Air at up to 0.4 MPa pushes solder paste out of a plastic cartridge, and this part closes the cartridge's mouth and brings the air in. The cartridge's rim is 46 mm outside and 41 mm inside, and a 48 x 1.5 mm outside thread runs from 8 to 21 mm below it; an O-ring of 42 x 2 mm lies on the rim and should be squeezed to 1.6 mm, and the hose fitting has an M5 thread 4 mm long, on the centre line. Operators change cartridges by hand several times a shift, often in gloves, and 600 parts are needed a year.

Pressure over the 46 mm rim lifts the cap with 0.4 x 1,662 = 665 N, so the thread must be fully engaged whenever the seal is tight. With the O-ring at 1.6 mm, the cartridge's thread lies 9.6 to 22.6 mm below the roof. The cap's thread runs from 6.6 to 24.1 mm and covers all 13 mm of it. Above it, a 46.5 mm bore clears the plain neck.

With a plain thread, the cap could fly off if it is unscrewed under pressure: the air pushes the O-ring out against the 46.5 mm bore, where it can go on sealing for 5 mm of lift, and the thread then leaks only slowly. So four vent slots run down its inside, 4 mm wide and cut to 50 mm across, from the mouth to 4 mm below the roof. On a tight cap they end 2.4 mm below the rim. The whole O-ring is past their ends after 4.4 mm of lift, within three turns, while 10 mm of thread still holds. Beside the cartridge's thread they leave 10 mm² open, twice the 5 mm² of the hose fitting's 2.5 mm bore, so the pressure falls even if the air is left on. They take about a tenth of the thread. The air must still be shut off and vented before a cartridge is changed.

The cap is turned from 6061-T6. It is 56 mm in diameter and 31 mm high, a size that a gloved hand can grip. But a glove with flux on it slips on a smooth face, so the 56 mm face has a coarse straight knurl of 1.5 mm pitch, 0.5 mm deep, from 7 to 29 mm above the mouth. It is cut before the cap is bored, while the bar is still solid. The wall outside the thread is 4 mm, 3.5 mm under the knurl's grooves, and 3 mm in a narrower band at the bottom. Behind the vent slots it is 1 mm less.

The 6.4 mm roof is tapped through M5, so the fitting's whole thread holds. A chamfer at the mouth helps the cap find the thread.

The model, in FreeCAD:

```python
"""Cartridge cap. z = 0 is its open end; the roof's underside, at z = 24.6, lies 1.6 above the cartridge's rim."""

import math
import FreeCAD as App
import Part
from FreeCAD import Vector

CAP_THREAD = 48
CAP_D = 56
CAP_H = 31
CAP_ROOF = 6.4
CAP_BAND = 5
CAP_CORE = 46.5
CAP_THREAD_L = 18
CAP_VENT_D = 50  # across two opposite vent slots
CAP_VENT_W = 4
CAP_VENT_TOP = CAP_H - CAP_ROOF - 4  # below the rim of a closed cartridge, and passed by the O-ring while the thread still holds
KNURL_PITCH = 1.5
KNURL_DEEP = 0.5
KNURL_Z = (7, 29)
CAP_SIDE = [(CAP_D / 2 - 1.5, 0), (CAP_D / 2 - 1, 0.5), (CAP_D / 2 - 1, CAP_BAND), (CAP_D / 2, CAP_BAND + 1), (CAP_D / 2, CAP_H - 1), (CAP_D / 2 - 1, CAP_H)]
AIR_PORT = 5  # M5, through the roof


def turned(points):
    """A solid of revolution about z through (radius, z)."""
    corners = [Vector(r, 0, z) for r, z in points]
    face = Part.Face(Part.makePolygon(corners + corners[:1]))
    return face.revolve(Vector(0, 0, 0), Vector(0, 0, 1), 360)


cap = turned([*CAP_SIDE, (0, CAP_H), (0, CAP_H - CAP_ROOF), (CAP_CORE / 2, CAP_H - CAP_ROOF), (CAP_CORE / 2, CAP_THREAD_L), (CAP_THREAD / 2, CAP_THREAD_L), (CAP_THREAD / 2, 0.5), (CAP_THREAD / 2 + 0.5, 0)])

# four vent slots, as two that cross
end = CAP_VENT_D / 2
w = CAP_VENT_W / 2
x = end - w
slot = Part.Face(Part.Wire([
    Part.LineSegment(Vector(-x, -w, 0), Vector(x, -w, 0)).toShape(),
    Part.Arc(Vector(x, -w, 0), Vector(end, 0, 0), Vector(x, w, 0)).toShape(),
    Part.LineSegment(Vector(x, w, 0), Vector(-x, w, 0)).toShape(),
    Part.Arc(Vector(-x, w, 0), Vector(-end, 0, 0), Vector(-x, -w, 0)).toShape(),
])).extrude(Vector(0, 0, CAP_VENT_TOP))
for turn in (0, 90):
    cap = cap.cut(slot.rotated(Vector(0, 0, 0), Vector(0, 0, 1), turn))

# straight knurl, of 90 degree grooves
corners = [
    Vector(CAP_D / 2 - KNURL_DEEP, 0, KNURL_Z[0]),
    Vector(CAP_D / 2 + 0.1, -KNURL_DEEP - 0.1, KNURL_Z[0]),
    Vector(CAP_D / 2 + 0.1, KNURL_DEEP + 0.1, KNURL_Z[0]),
]
groove = Part.Face(Part.makePolygon(corners + corners[:1])).extrude(Vector(0, 0, KNURL_Z[1] - KNURL_Z[0]))
count = round(math.pi * CAP_D / KNURL_PITCH)
cap = cap.cut([groove.rotated(Vector(0, 0, 0), Vector(0, 0, 1), i * 360 / count) for i in range(count)])

cap = cap.cut(Part.makeCylinder(AIR_PORT / 2, CAP_ROOF, Vector(0, 0, CAP_H - CAP_ROOF)))

result = cap
Part.show(result)
```
